- Some units get an extra socket in their rear wall; in all others its opening must be closed against dust and look finished.
- The opening is a slot 6 wide and 48 high with 1 mm corners, in a flat galvanised wall.
- Measured from the slot's middle, a cover plate 1 mm thick begins 9.5 to one side, and other socket openings begin 18.8 to the other.
- A connector's flange begins 38 above, and another plate 34.5 below.
- It carries no load except a finger's touch. Indoor air, up to 40 °C in the room.
- A fitter must be able to remove it later without opening the unit.
- Quantity: 3,000 a year.

Closing a narrow slot that carries no load needs only a label: PET film 0.25 mm thick, die-cut from sheet and held by adhesive. It peels off when the socket is wanted, and needs no holes in the wall.

At 15 × 58 mm it overlaps the slot by 4.5 at the sides and 5 at the ends, which is the land for the adhesive. Its edge stays 2 mm from the nearest plate, so it can be placed by hand without riding up on it. The corners have a radius of 2, because a sharp corner lifts first.

The part in CadQuery (millimetres):

```python
"""Option film."""

import cadquery as cq

FILM_T = 0.25
OPTION_FILM = (15, 58)

result = (
    cq.Workplane("XY")
    .rect(*OPTION_FILM)
    .extrude(FILM_T)
    .edges("|Z")
    .fillet(2)
)
```
